- Closes the belt room behind a robot's elbow and carries what is mounted there. 300 a year.
- Datum: the housing's rear face and the forearm axis; from behind, x left, y down.
- Housing rim: 94.5 mm radius, with a box out to x 150, y ±52; draft makes it 0.26 mm smaller all round at the datum face. M5 threads at radius 86 (50, 90, 135, 180, 225, 270, 300°) and (141, ±42). Dowels of 5 mm, 7 proud, at radius 86, 112° and 290°.
- Hollow shaft at 3,700 rpm in a 40 x 52 x 7 bearing, starting at the datum face; a 32 mm fixed tube enters it from behind.
- Motor, 2.5 kg, at x 86.3: plate screws M5 at ±30, ±45, in slots that let the plate slide ±2 mm along x to tension the belt; its 52 mm pulley enters from behind.
- Also on the rear: M4 at (21, ±55), (-39, ±55), (33, ±7) and three on a 70 mm circle from 60°; M5 at (142, ±16) and (-46, -26).

The cover holds the shaft bearing on the forearm axis, so I treat it as a precision plate and mill it from 14 mm aluminium. The distance to the motor is less critical, because the motor's plate slides to tension the belt. Bearing seat and dowel holes are cut in one set-up.

The thickness comes from its two faces. The bearing seat takes 7.5 mm from the front, a 1.5 mm relief follows, and 5 mm remains as a lip with a 33 mm hole for the tube. From the rear, the M5 threads need up to 9.5 mm and stay blind.

The bearing's outer ring slips in with 0.01 mm play and 0.5 mm end float, so a warm shaft can grow. One dowel has a round hole. The other has a slot along the line between them, so it only fixes the angle and small spacing errors don't jam the cover.

A 76 x 74 mm window lets the motor go in with its pulley already fitted. The outline is drawn 0.3 mm inside the rim's 94.5 mm outline, but draft takes 0.26 mm of that. Only 0.04 mm is left, so on a slightly small casting the cover's edge stands proud. To stay 0.3 mm inside, the inset must grow to 0.56 mm before the cover is made.

CAD program (build123d, mm):

```python
"""Gear cover."""

import math
from typing import NamedTuple
from build123d import *

RIGHT = (1, 0, 0)
REAR = (0, 1, 0)
UP = (0, 0, 1)
DOWN = (0, 0, -1)
PLUG, UNION = 14, 20  # two thread sizes in the tables below that this part does not use
PITCH = {3: 0.5, 4: 0.7, 5: 0.8, 6: 1.0, 8: 1.25, 10: 1.5, 12: 1.75, PLUG: 1.5, UNION: 1.5}
TAP_DRILL = {3: 2.5, 4: 3.3, 5: 4.2, 6: 5.0, 8: 6.8, 10: 8.5, 12: 10.2, PLUG: 12.5, UNION: 18.5}
CLEAR = {3: 3.4, 4: 4.5, 5: 5.5, 6: 6.6, 8: 9, 10: 11, 12: 13.5, 16: 18}
LEAD = 0.8
TIGHT = 0.02
DRILL_POINT = 140


def facing(way, x=0.0, y=0.0, z=0.0):
    """The plane through a point whose normal is that way."""
    return Plane((x, y, z), x_dir=REAR if way[0] else RIGHT, z_dir=way)


def polar(r, angle):
    return r * math.cos(math.radians(angle)), r * math.sin(math.radians(angle))


def circle_of(count, pcd, start=0.0):
    return [polar(pcd / 2, start + 360 * k / count) for k in range(count)]


def corners(u, v, at=(0, 0)):
    return [(at[0] + a * u, at[1] + b * v) for a, b in ((1, 1), (-1, 1), (-1, -1), (1, -1))]


class Holes(NamedTuple):
    """A pattern of like holes in a face. kind: through, tapped (blind), tapped through, reamed (blind), reamed through or flat."""

    face: Plane
    points: list
    d: float
    depth: float
    kind: str = "through"

    @property
    def drilled(self):
        """Diameter and full-diameter depth of the drilled hole."""
        if self.kind.startswith("tapped"):
            return TAP_DRILL[self.d], self.depth + 3 * PITCH[self.d] * (self.kind == "tapped")
        if self.kind.startswith("reamed"):
            return round(self.d - (0.2 if self.d < 13 else 0.5), 1), self.depth + (self.kind == "reamed")
        return self.d, self.depth

    def places(self, link=Location(), lift=0.0):
        return [link * self.face.location * Pos(u, v, lift) for u, v in self.points]

    def threads(self):
        ends = [[list(self.face.from_local_coords((u, v, w))) for w in (0, -self.depth)] for u, v in self.points]
        return [{"male": False, "d": self.d, "pitch": PITCH[self.d], "from": a, "to": b} for a, b in ends]


class Bore(NamedTuple):
    """Stepped seats under a face: (diameter, depth) each; those under fits are H7, with a lead-in."""

    face: Plane
    steps: list
    fits: tuple = ()


ELBOW_UP = 165
SLEEVE_BEARING = (40, 52, 7)
FLOAT, SLIP = 0.5, 0.01  # the outer rings that go into their seats unseen: end float and play
BELT_PITCH = 5
LARGE_TEETH = 30
SLEEVE_TEETH = 48
ROLL_BELT = 370


def centres(belt, small, large):
    free = (belt - BELT_PITCH * (small + large) / 2) / 4
    return free + math.sqrt(free**2 - (BELT_PITCH * (large - small) / math.pi) ** 2 / 8)


ANCHOR, ANCHOR_SCREWS = (26, 7, 20, 25), [(0, 7), (0, -7)]  # harness bracket: width, tail, foot, leg
WRIST_BUNDLE = (8.5, 9)
BARREL_R = 94.5
BULGE = 52
BULGE_END = 150
BARREL_REAR = 15
ROLL_MOTOR_AT = centres(ROLL_BELT, LARGE_TEETH, SLEEVE_TEETH)
COVER_THICK, DOWEL = 14, 5
COVER_TAPS = Holes(facing(REAR, y=BARREL_REAR, z=ELBOW_UP), [polar(86, a) for a in (50, 90, 135, 180, 225, 270, 300)] + [(141, 42), (141, -42)], 5, 13, "tapped")
COVER_DOWELS = Holes(COVER_TAPS.face, [polar(86, 112), polar(86, 290)], DOWEL - TIGHT, 9, "reamed")
COVER_BORE = Bore(facing(DOWN), [(SLEEVE_BEARING[1] + SLIP, SLEEVE_BEARING[2] + FLOAT), (47, 9), (33, COVER_THICK)], (0,))
COVER_WINDOW = (76, 74, 9)
ROLL_PLATE_SLOTS = (30, 45)
COVER_FACE = facing(UP, z=COVER_THICK)
COVER_HOLES = Holes(COVER_FACE, COVER_TAPS.points, CLEAR[5], COVER_THICK)
COVER_DOWEL_HOLE = Holes(facing(DOWN), [(u, -v) for u, v in COVER_DOWELS.points[:1]], DOWEL + TIGHT, COVER_THICK, "reamed through")
DOWEL_SLOT = (2, 8)  # the second dowel only clocks the cover: length along the line of the two, depth
ROLL_PLATE_TAPS = Holes(COVER_FACE, corners(*ROLL_PLATE_SLOTS, (ROLL_MOTOR_AT, 0)), 5, 9.5, "tapped")
GUARD_TAPS = Holes(COVER_FACE, circle_of(3, 70, 60), 4, 9, "tapped")
GUARD_BUNDLE_AT = 4  # x of the wrist's leads, which are tied just behind the fixed tube's mouth, so that no twist reaches their bend
GUARD_ANCHOR_TAPS = Holes(COVER_FACE, [(GUARD_BUNDLE_AT + WRIST_BUNDLE[1] + ANCHOR[2], v) for _, v in ANCHOR_SCREWS], 4, 10, "tapped")
CABLE_BOX_TAPS = Holes(COVER_FACE, corners(30, 55, (-9, 0)), 4, 9.5, "tapped")
COVER_EARTH_TAP = Holes(COVER_FACE, [(-46, -26)], 5, 9, "tapped")
SERVICE_TAPS = Holes(COVER_FACE, [(142, 16), (142, -16)], 5, 9, "tapped")


def outline(points):
    """A face through (u, v) corners; (u, v, radius) rounds that corner."""
    spots, runs = [Vector(*p[:2]) for p in points], []
    for k, p in enumerate(points):
        here = spots[k]
        if len(p) < 3:
            runs.append([here])
            continue
        a, b = (spots[k - 1] - here).normalized(), (spots[(k + 1) % len(spots)] - here).normalized()
        half = math.acos(a.dot(b)) / 2
        runs.append([here + a * (p[2] / math.tan(half)), here + (a + b).normalized() * (p[2] / math.sin(half) - p[2]), here + b * (p[2] / math.tan(half))])
    edges = []
    for run, after in zip(runs, runs[1:] + runs[:1]):
        if len(run) == 3:
            edges.append(Edge.make_three_point_arc(*run))
        if (run[-1] - after[0]).length > 1e-6:
            edges.append(Edge.make_line(run[-1], after[0]))
    return upward(Face(Wire(edges)))


def upward(face):
    return face if face.normal_at().Z > 0 else -face


def panel(u0, u1, v0, v1, r=0.0):
    return outline([(*p, r) if r else p for p in ((u0, v0), (u1, v0), (u1, v1), (u0, v1))])


def centred(wide, high, r=0.0, at=(0, 0)):
    return panel(at[0] - wide / 2, at[0] + wide / 2, at[1] - high / 2, at[1] + high / 2, r)


def disc(d, at=(0, 0)):
    return Face(Wire.make_circle(d / 2, Plane((*at, 0))))


def wrap(a, ra, b, rb):
    """The face inside a band that is drawn round two circles."""
    a, b = Vector(*a), Vector(*b)
    along = math.degrees(math.atan2(b.Y - a.Y, b.X - a.X))
    spread = math.degrees(math.acos((ra - rb) / (b - a).length))
    first, second = [a + polar(ra, along + t) for t in (spread, 180, -spread)], [b + polar(rb, along + t) for t in (-spread, 0, spread)]
    return upward(Face(Wire([Edge.make_three_point_arc(*first), Edge.make_line(first[2], second[0]), Edge.make_three_point_arc(*second), Edge.make_line(second[2], first[0])])))


def blended(faces, r):
    """The faces as one, with the corners where they meet rounded."""
    whole = faces[0].fuse(*faces[1:]).clean().faces()[0]
    kinks = []
    for vertex in whole.vertices():
        ways = [e.tangent_at(Vector(vertex)) for e in whole.edges() if any((Vector(v) - Vector(vertex)).length < 1e-5 for v in e.vertices())]
        kinks += [vertex] * (len(ways) == 2 and abs(ways[0].dot(ways[1])) < 0.999)
    return upward(whole.fillet_2d(r, kinks))


def prism(sketch, plane, start, end, taper=0.0, mode=Mode.ADD):
    """Extrudes the sketch from start to end along the plane's normal; its sides lean in by the taper."""
    way = plane.z_dir * math.copysign(1, end - start)
    solid = extrude(plane.offset(start) * sketch, amount=abs(end - start), dir=way, mode=Mode.PRIVATE).solid()
    if taper:
        sides = [f for f in solid.faces() if abs(f.normal_at().dot(way)) < 0.5]
        solid = solid.draft(sides, Plane(plane.offset(start).origin, z_dir=way), taper)
    if mode != Mode.PRIVATE:
        add(solid, mode=mode)
    return solid


def spun(points, plane=Plane.XY, mode=Mode.ADD):
    """Revolves (r, z) corners about the plane's normal."""
    return revolve(Plane(plane.origin, plane.x_dir, -plane.y_dir) * outline(points), Axis(plane.origin, plane.z_dir), mode=mode)


def drill(*patterns):
    for holes in patterns:
        r, (d, deep) = holes.d / 2, holes.drilled
        points = [(0, 0.5), (r, 0.5), (r, -holes.depth)]
        if holes.kind in ("tapped", "reamed"):
            points += [(d / 2, -holes.depth), (d / 2, -deep), (0, -deep - d / 2 / math.tan(math.radians(DRILL_POINT / 2)))]
        else:
            points += [(0, -holes.depth)]
        cutter = spun(points, mode=Mode.PRIVATE)
        add([place * cutter for place in holes.places()], mode=Mode.SUBTRACT)


def bore(*bores):
    for seat in bores:
        points, top = [(0, 0)], 0
        for k, (d, depth) in enumerate(seat.steps):
            points += [(d / 2 + LEAD, -top), (d / 2, -top - LEAD)] if k in seat.fits else [(d / 2, -top)]
            points, top = points + [(d / 2, -depth)], depth
        spun(points + [(0, -top)], seat.face, Mode.SUBTRACT)


def gear_case_outline(inset=0.0):
    return blended([disc(2 * (BARREL_R - inset)), panel(0, BULGE_END - inset, -BULGE + inset, BULGE - inset, 12 - inset)], 12)


def cover_window():
    return centred(*COVER_WINDOW, (ROLL_MOTOR_AT, 0))


def gear_cover_outline():
    return gear_case_outline(0.3)


def dowel_slot():
    first, second = [Vector(*p) for p in COVER_DOWELS.points]
    along, r = (second - first).normalized() * DOWEL_SLOT[0] / 2, COVER_DOWEL_HOLE.d / 2
    return wrap(tuple(second - along), r, tuple(second + along), r)


with BuildPart() as cover:
    prism(gear_cover_outline(), Plane.XY, 0, COVER_THICK)
    bore(COVER_BORE)
    prism(cover_window(), Plane.XY, 0, COVER_THICK, mode=Mode.SUBTRACT)
    prism(dowel_slot(), Plane.XY, 0, DOWEL_SLOT[1], mode=Mode.SUBTRACT)
    drill(COVER_HOLES, COVER_DOWEL_HOLE, ROLL_PLATE_TAPS, GUARD_TAPS, GUARD_ANCHOR_TAPS, CABLE_BOX_TAPS, SERVICE_TAPS, COVER_EARTH_TAP)

result = cover.part
```
